- Job: carry and drive one corner of a 10 kg beach robot over damp sand. One person lifts the robot, so low mass counts.
- Axle: centre 51 mm above the sand; the next one is 110 mm away. Its 11 mm hexagon runs from 9 to 141 mm outside the frame's wall.
- At 9 mm stands a round flange, 20 mm across. At 141 mm a 16 mm washer and M8 nut close against the axle's own shoulder. The axle ends at 160 mm.
- Drive: GT2 belt, 6 mm wide, centred 14.5 mm from the wall, from a 20-tooth pulley. The roller turns at a third of its speed.
- Load: 50 N and 1.2 N m.
- Quantity: four a year.

The axle height sets a diameter of 102 mm, which leaves 8 mm to the next roller. A 140 mm long drum spreads the load, and 60 V grooves, 1.5 mm deep, give grip.

A solid drum in PLA would weigh about 1.3 kg. I print it hollow instead, with a skin at least 3.5 mm thick under the grooves, a hub and four 2 mm webs. It stands on its rim, and the hollow's gabled roof needs no support.

The 60-tooth pulley is part of the print, so torque passes straight into the drum. An 11.3 mm hexagon bore keys on the axle along 131.7 mm. Flange and washer stand 132 mm apart, and the washer closes on the axle's shoulder, so that the plastic isn't clamped. The 0.3 mm between them is end play: without it, a print that comes out 0.2 mm too long would get squeezed; with it, that one still has 0.1 mm free.

A cone 27.3 mm deep in the outer end takes washer and nut. The axle's end stays 8 mm inside the rim. Only the cone's flat floor needs support.

The part in FreeCAD (millimetres):

```python
"""Roller. Ribbed drum with a cone in its outer end (z = 0) and the 60-tooth pulley on its inner end."""

import math
import FreeCAD as App
import Part
from FreeCAD import Vector

GT2_PITCH, GT2_DEPTH, GT2_GAP, GT2_CORD = 2, 0.75, 1.2, 0.254  # GT2 tooth form
LARGE_TEETH = 60
LARGE_R = LARGE_TEETH * GT2_PITCH / math.tau - GT2_CORD
LEAD_IN = 0.5
ROLLER_D = 102
ROLLER_LEN = 140
ROLLER_GAP = 28
RIBS, RIM_EDGE = 60, 4
RIB_DEPTH = 1.5
CONE_MOUTH, CONE_FLOOR, CONE_DEPTH = 45, 17, 27.3  # the washer sits at 27 on the axle's shoulder: 0.3 of end play
ROLLER_SKIN, ROLLER_HUB, ROLLER_SIDES, ROLLER_WEBS, ROLLER_WEB = 3.5, 9.5, 12, 4, 2
BELT_OUT, LARGE_FACE, LARGE_FLANGE, LARGE_NECK = 14.5, 8, 0.9, 22
AXLE_HEX = 11
AXLE_HEX_PLAY = 0.3
COLLAR_LEN = 9
SIDES = (-1, 1)
Z = Vector(0, 0, 1)


def polygon(*points):
    """A closed wire through the points."""
    return Part.makePolygon([*points, points[0]])


def hexagon(flat, z):
    """A hexagon at height z, with the radius to its flats and a corner on +x."""
    corner = flat / math.cos(math.pi / 6)
    return polygon(*[Vector(corner * math.cos(i * math.pi / 3), corner * math.sin(i * math.pi / 3), z) for i in range(6)])


def around(shape, count, start_angle=0):
    """Copies of a shape, evenly spaced about z."""
    return [shape.rotated(Vector(), Z, start_angle + i * 360 / count) for i in range(count)]


def gt2_teeth(radius, teeth, z, width):
    """A GT2 pulley's toothed rim, from z up."""
    half, root, out = GT2_GAP / 2, radius - GT2_DEPTH, radius + GT2_DEPTH
    start, end = Vector(root + half, half, z), Vector(root + half, -half, z)
    arc = Part.Arc(start, Vector(root, 0, z), end).toShape()
    sides = Part.makePolygon([end, Vector(out, -half, z), Vector(out, half, z), start])
    gap = Part.Face(Part.Wire([arc] + sides.Edges)).extrude(Z * width)
    return Part.makeCylinder(radius, width, Vector(0, 0, z)).cut(around(gap, teeth))


def turned(*profile):
    """Revolves a profile of (radius, z) about z."""
    section = Part.Face(polygon(*[Vector(x, 0, z) for x, z in profile]))
    return section.revolve(Vector(), Z, 360)


r, top, bore = ROLLER_D / 2, ROLLER_LEN + ROLLER_GAP - COLLAR_LEN, (AXLE_HEX + AXLE_HEX_PLAY) / 2
teeth_from = ROLLER_LEN + ROLLER_GAP - BELT_OUT - LARGE_FACE / 2
inside, roof = (r - RIB_DEPTH - ROLLER_SKIN) * math.cos(math.pi / ROLLER_SIDES), ROLLER_LEN - ROLLER_SKIN
floor, sump, gable = CONE_DEPTH + 1.5 * ROLLER_SKIN, 3 * ROLLER_SKIN, (inside - ROLLER_HUB) / 2

roller = turned((0, CONE_DEPTH), (CONE_FLOOR, CONE_DEPTH), (CONE_MOUTH, 0), (r, 0), (r, ROLLER_LEN),
                (LARGE_NECK, ROLLER_LEN), (LARGE_NECK, teeth_from), (0, teeth_from))
rims = [e for e in roller.Edges if isinstance(e.Curve, Part.Circle) and abs(e.Curve.Radius - r) < 0.001]
roller = roller.makeFillet(RIM_EDGE, rims)
roller = roller.rotated(Vector(), Z, 180 / RIBS)  # the seam falls in a groove

groove = Part.Face(polygon(Vector(r - RIB_DEPTH, 0, 0), Vector(r, -RIB_DEPTH, 0),
                           Vector(r + RIB_DEPTH, 0, 0), Vector(r, RIB_DEPTH, 0))).extrude(Z * ROLLER_LEN)
roller = roller.cut(around(groove, RIBS, start_angle=180 / RIBS))

pulley = gt2_teeth(LARGE_R, LARGE_TEETH, teeth_from, LARGE_FACE)
teeth_to = teeth_from + LARGE_FACE
flange = turned((0, teeth_to), (LARGE_R, teeth_to), (LARGE_R + LARGE_FLANGE, teeth_to + LARGE_FLANGE),
                (LARGE_R + LARGE_FLANGE, top), (0, top))
roller = roller.fuse([pulley, flange]).removeSplitter()

# Twelve-sided hollow between hub, webs and skin, with a gable roof that prints without support
profile = [(ROLLER_HUB, floor), (CONE_FLOOR, floor), (inside - ROLLER_SKIN, sump), (inside, sump),
           (inside, roof - gable), (ROLLER_HUB + gable, roof), (ROLLER_HUB, roof - gable)]
sector = Part.Face(polygon(*[Vector(x, -r, z) for x, z in profile])).extrude(Vector(0, 2 * r, 0))
wedge = Part.Face(polygon(Vector(), *[Vector(r, side * r * math.tan(math.pi / ROLLER_SIDES), 0) for side in SIDES]))
sector = sector.common(wedge.extrude(Z * ROLLER_LEN))
sectors = around(sector, ROLLER_SIDES)
hollow = sectors[0].multiFuse(sectors[1:]).removeSplitter()
web = Part.makeBox(r, ROLLER_WEB, ROLLER_LEN, Vector(0, -ROLLER_WEB / 2, 0))
hollow = hollow.cut(around(web, ROLLER_WEBS))
roller = roller.cut(hollow)

# The bore keys on the axle's hexagon
roller = roller.cut(Part.Face(hexagon(bore, 0)).extrude(Z * top))
roller = roller.cut(Part.makeLoft([hexagon(bore, top - LEAD_IN), hexagon(bore + LEAD_IN, top)], True, True))

result = roller.removeSplitter()
Part.show(result)
```
